Front member of a servo motor: it bolts the motor to a machine and carries the front bearing. In mm; z runs rearward from the mounting face, x across, y up.

- Machine: spigot 80 j6 x 3; flange 96 square, corners on Ø120; four M6 screws on Ø100 at 45°, driven from behind.
- Bearing 6204 (Ø47 x 14), front at z = 11.5. Its outer ring slides, with 1 free behind. Ahead lie a wave spring, 2.2 high, and a DIN 472 circlip 47 x 1.75.
- Stator face at z = 37.5, with a bore 82 ±0.05, 3 deep. Winding heads, Ø76, reach forward to z = 29.5, and three Ø1.6 pegs on them, at radius 35.7, to z = 27. The rotor's air gap is 0.5.
- M5 tie screws at (22.5, 42.5) and every quarter turn, tips at z = 7.5, 5 kN each.
- Spring pin 3 x 12 at (25.2, 37.3), half in the stator.
- Loads: 600 N radial at the bearing, 12 N m.
- IP64, outdoor-cold start at -15 °C.
- 12,000 a year.

The part joins three fits on one axis to a pocketed body, and 12,000 a year pay for a die. So it is die cast in A380, then turned at spigot, bearing seat and stator rim.

The flange is 10 mm thick, 7.3 under the M6 heads. Behind it the corners are relieved for the key. A 2.8 mm web carries the bearing hub, and four ribs up to z = 22 stiffen it. The bearing's 600 N over 47 x 14 mm is only 0.9 MPa.

The seat is 47.02 mm, turned to between 47.02 and 47.035, so the outer ring can slide at 20 °C and at -15 °C. It ends at z = 26.5 in a 2 mm lip, which leaves the 1 mm asked. The circlip groove starts at z = 7.55.

The cold sets that size. From 20 to -15 °C the aluminium closes on the steel ring by 0.016 mm, so a seat of 47.01 grips a ring of full 47.00 by 0.006, and it can't slide. A seat of 47.02 still leaves it 0.004 free.

The rear rim is 81.94 mm across and 2.6 high, so it doesn't touch the floor of the stator's bore. The smallest bore, 81.95, sets its width: for a rim of 81.99 that bore is 0.04 too tight. Turned to between 81.92 and 81.94, the rim enters every stator and centres it within 0.065, against an air gap of 0.5. M5 threads start at z = 17, which gives the tie screws 9.5 mm of grip. Behind the flange the sides have 0.7° of draft, and cores in the shoulders keep walls even.

The part in CadQuery (millimetres):

```python
"""Drive-end shield."""

import math
import cadquery as cq

FRAME = 96
SHOULDER = 30  # half width of a side, between two corner reliefs
RELIEF_R = 6
EDGE_R = 2.5
STACK_AT = 37.5
DRAFT = 0.7
PIN_DRAFT = 1.5
BLEND_R = 0.6  # in the castings' inside corners
STOCK = 0.7  # on faces that are machined
ROOM_R = 39  # the room inside is round at the corners and reaches out behind each side
BAY_REACH = 42.5
BAY_HALF = 15
BAY_R = 3
STACK_PILOT_D = 82
PILOT_PLAY = 0.06  # to 0.08, of the rim that centres the stator, under the bore's nominal size; the smallest bore is 0.05 under
RIM_H = 2.6
LEAD_IN = 0.4
TIE_SPOT = (22.5, 42.5)
SHIELD_SPOT = (-24.5, 42.5)
DOWEL_SPOT = (25.2, 37.3)  # a spring pin at each end clocks the stack and bites into it for the earth
DOWEL_D = 3
DOWEL_L = 12
PITCH = {2.5: 0.45, 3: 0.5, 4: 0.7, 5: 0.8, 6: 1}
FLANGE_T = 10
FLANGE_CORNER_D = 120
FLANGE_PARTING = 6.5
FLANGE_DRAFT = 3
SPIGOT_D = 80
SPIGOT_H = 3
MOUNT_PCD = 100
MOUNT_D = 7
MOUNT_SINK_D = 8.4
HEAD_FREE_R, HEAD_SEAT = 6.5, 7.3  # room for the heads of the mounting screws
RECESS_D = 73
RECESS_FLOOR = 3
FRONT_WEB = 5.8
FRONT_HUB_D = 54
FRONT_HUB_AT = 1
FRONT_HUB_END = 28.5
FRONT_LIP_D = 42
FRONT_RIB_END = 22
RIB_T = 3
TIE_THREAD_AT, TIE_THREAD = 17, 12
FRONT_BEARING = (20, 47, 14, 28.6)  # 6204
FRONT_BEARING_AT = 11.5
FRONT_FLOAT = 1
FRONT_SEAT_PLAY = 0.02  # to 0.035, so that the outer ring still slides at -15 °C
WAVE_H = 2.2
BORE_CLIP = dict(t=1.75, lug=6.4, b=4.4, hole=2.5, groove=49.5, slot=1.85, gap=7.3)  # DIN 472 47 x 1.75
BORE_CLIP_AT = FRONT_BEARING_AT - WAVE_H - BORE_CLIP["t"]


def slope(angle):
    return math.tan(math.radians(angle))


def polar(r, angle):
    return (r * math.cos(math.radians(angle)), r * math.sin(math.radians(angle)))


def turned(spot, angle):
    c, s = polar(1, angle)
    return (spot[0] * c - spot[1] * s, spot[0] * s + spot[1] * c)


def fourfold(spot):
    return [turned(spot, 90 * k) for k in range(4)]


MOUNT_SPOTS = fourfold(polar(MOUNT_PCD / 2, 45))


def outline(z, quarter):
    """A closed wire at height z from a quarter of its points, (spot, arc): each is reached by a line or by a tangent arc."""
    flat = cq.Workplane("XY", origin=(0, 0, z)).moveTo(*turned(quarter[-1][0], -90))
    for k in range(4):
        for spot, arc in quarter:
            x, y = turned(spot, 90 * k)
            flat = flat.tangentArcPoint((x, y), relative=False) if arc else flat.lineTo(x, y)
    return flat.close().val()


def flange_outline(z, inset=0):
    """The square with its corners cut by a circle."""
    side, corner, edge = FRAME / 2 - inset, FLANGE_CORNER_D / 2 - inset, EDGE_R - inset
    y = math.sqrt((corner - edge) ** 2 - (side - edge) ** 2)
    k = corner / (corner - edge)
    return outline(z, [
        ((side, y), False),
        (((side - edge) * k, y * k), True),
        ((y * k, (side - edge) * k), True),
        ((y, side), True),
    ])


def body_outline(z, inset=0):
    """The square with relieved corners that all sections share."""
    side, shoulder = FRAME / 2 - inset, SHOULDER - inset
    edge, relief = EDGE_R - inset, RELIEF_R + inset
    return outline(z, [
        ((side, shoulder - edge), False),
        ((side - edge, shoulder), True),
        ((shoulder + relief, shoulder), False),
        ((shoulder, shoulder + relief), True),
        ((shoulder, side - edge), False),
        ((shoulder - edge, side), True),
    ])


def room_outline(z, grow=0):
    """The room in a casting: a circle with a bay behind each side."""
    room, half, reach = ROOM_R + grow, BAY_HALF + grow, BAY_REACH + grow
    r, root = BAY_R + grow, BAY_R + 1 - grow
    x = math.sqrt((room + root) ** 2 - (half + root) ** 2)
    k = room / (room + root)
    return outline(z, [
        ((reach - r, -half), False),
        ((reach, r - half), True),
        ((reach, half - r), False),
        ((reach - r, half), True),
        ((x, half), False),
        ((x * k, (half + root) * k), True),
        (turned((x * k, -(half + root) * k), 90), True),
        (turned((x, -half), 90), True),
    ])


def drafted(low, high):
    """The solid with straight leaning sides between two outlines."""
    return cq.Workplane(obj=cq.Solid.makeLoft([low, high], True))


def spun(section):
    """A solid of revolution about z, from corners (radius, z)."""
    return cq.Workplane("XZ").polyline(section).close().revolve(360, (0, 0, 0), (0, 1, 0))


def placed(tool, spots):
    return cq.Workplane("XY").pushPoints(spots).eachpoint(lambda loc: tool.val().moved(loc))


def core_pin(d, mouth, tip, angle=PIN_DRAFT):
    """A tapered core pin on the axis, d across at its mouth."""
    return spun([(0, mouth), (d / 2, mouth), (d / 2 - abs(tip - mouth) * slope(angle), tip), (0, tip)])


def tapped(d, mouth, depth):
    """A blind tapped hole down from z = mouth; the drill goes three pitches further than the tap."""
    core, end = (d - PITCH[d]) / 2, mouth - depth
    drilled = end - 3 * PITCH[d]
    return spun([(0, mouth), (d / 2, mouth), (d / 2, end), (core, end), (core, drilled), (0, drilled - core * slope(20))])


def inside_corner(edge):
    """Whether the hub or a rib meets the web, the wall or each other at this edge."""
    x, y, z = edge.positionAt(0.5).toTuple()
    r = math.hypot(x, y)
    if not (FRONT_WEB - 0.01 < z < FRONT_RIB_END + 0.01 and r < BAY_REACH + 0.5):
        return False
    on_rib = min(abs(x), abs(y)) < (RIB_T + 1) / 2 + 0.01
    return r < hub + 1.2 or (on_rib and (r > BAY_REACH - 1 or z < FRONT_WEB + 0.01))


joint, hub = STACK_AT + STOCK, FRONT_HUB_D / 2

# flange and body
part = (
    drafted(flange_outline(0, FLANGE_PARTING * slope(FLANGE_DRAFT)), flange_outline(FLANGE_PARTING))
    .union(drafted(flange_outline(FLANGE_PARTING), flange_outline(FLANGE_T, (FLANGE_T - FLANGE_PARTING) * slope(DRAFT))))
    .union(drafted(
        body_outline(FLANGE_T, (FLANGE_T - FLANGE_PARTING) * slope(DRAFT)),
        body_outline(STACK_AT, (STACK_AT - FLANGE_PARTING) * slope(DRAFT)),
    ))
)

# spigot, and the rim that centres the stator
spigot = cq.Workplane("XY").circle(SPIGOT_D / 2).extrude(-SPIGOT_H).faces("<Z").edges().chamfer(LEAD_IN)
rim = (
    cq.Workplane("XY", origin=(0, 0, STACK_AT))
    .circle((STACK_PILOT_D - PILOT_PLAY) / 2)
    .extrude(RIM_H)
    .faces(">Z").edges().chamfer(LEAD_IN)
)
part = part.union(spigot).union(rim)

# room inside
room_top = joint + RIM_H
room = drafted(
    room_outline(FRONT_WEB, 0.6 - (room_top - FRONT_WEB) * slope(0.9)),
    room_outline(room_top, 0.6),
)
part = part.cut(room.faces("<Z").edges().fillet(0.8))

# hub, and ribs from the hub to the sides
part = part.union(spun([(0, FRONT_WEB - 1), (hub + 1.2, FRONT_WEB - 1), (hub, FRONT_HUB_END), (0, FRONT_HUB_END)]))
ribs = (
    cq.Workplane("XY", origin=(0, 0, FRONT_WEB - 1))
    .polarArray((hub + BAY_REACH) / 2, 0, 360, 4)
    .rect(BAY_REACH - hub + 3, RIB_T + 1)
    .extrude(FRONT_RIB_END - FRONT_WEB + 1, taper=2)
)
part = part.union(ribs)
part = part.edges().filter(inside_corner).fillet(BLEND_R)

# recess in the front
front, nose = -SPIGOT_H - STOCK, FRONT_HUB_AT - STOCK
recess = (
    spun([(0, front), (RECESS_D / 2 + 0.2, front), (RECESS_D / 2 - 0.3, RECESS_FLOOR), (hub + 0.3, RECESS_FLOOR), (hub, nose), (0, nose)])
    .faces(">Z").edges(cq.selectors.RadiusNthSelector(-1)).fillet(3)
    .faces(">Z").edges(cq.selectors.RadiusNthSelector(0)).fillet(2)
)
part = part.cut(recess)

# bearing seat, with its lip and the groove of its clip
seat = (FRONT_BEARING[1] + FRONT_SEAT_PLAY) / 2
lip, groove = FRONT_BEARING_AT + FRONT_BEARING[2] + FRONT_FLOAT, BORE_CLIP["groove"] / 2
part = (
    part
    .cut(spun([(0, lip - 0.4), (FRONT_LIP_D / 2, lip - 0.4), (FRONT_LIP_D / 2 - 0.2, FRONT_HUB_END), (0, FRONT_HUB_END)]))
    .cut(spun([(0, -1), (seat + 5, -1), (seat + 5, FRONT_HUB_AT), (seat + LEAD_IN, FRONT_HUB_AT), (seat, FRONT_HUB_AT + LEAD_IN), (seat, lip), (0, lip)]))
    .cut(cq.Workplane("XY", origin=(0, 0, BORE_CLIP_AT)).circle(groove).extrude(BORE_CLIP["slot"]))
)

# mounting screws
mount = spun([(0, 0), (MOUNT_SINK_D / 2, 0), (MOUNT_D / 2, (MOUNT_SINK_D - MOUNT_D) / 2), (MOUNT_D / 2, HEAD_SEAT), (0, HEAD_SEAT)])
part = part.cut(placed(core_pin(2 * HEAD_FREE_R + 0.7, joint, HEAD_SEAT, DRAFT), MOUNT_SPOTS))
part = part.cut(placed(mount, MOUNT_SPOTS))

# shield and tie screws
part = part.cut(placed(core_pin(6.6, joint, 4), fourfold(SHIELD_SPOT)))
part = part.cut(placed(core_pin(6.6, joint, TIE_THREAD_AT), fourfold(TIE_SPOT)))
part = part.cut(placed(tapped(5, TIE_THREAD_AT, TIE_THREAD), fourfold(TIE_SPOT)))

# dowel
dowel_r, dowel_end = DOWEL_D / 2, STACK_AT - DOWEL_L / 2 - 0.5
dowel = spun([(0, STACK_AT), (dowel_r, STACK_AT), (dowel_r, dowel_end), (0, dowel_end - dowel_r * slope(20))])
part = part.cut(placed(dowel, [DOWEL_SPOT]))

result = part
```
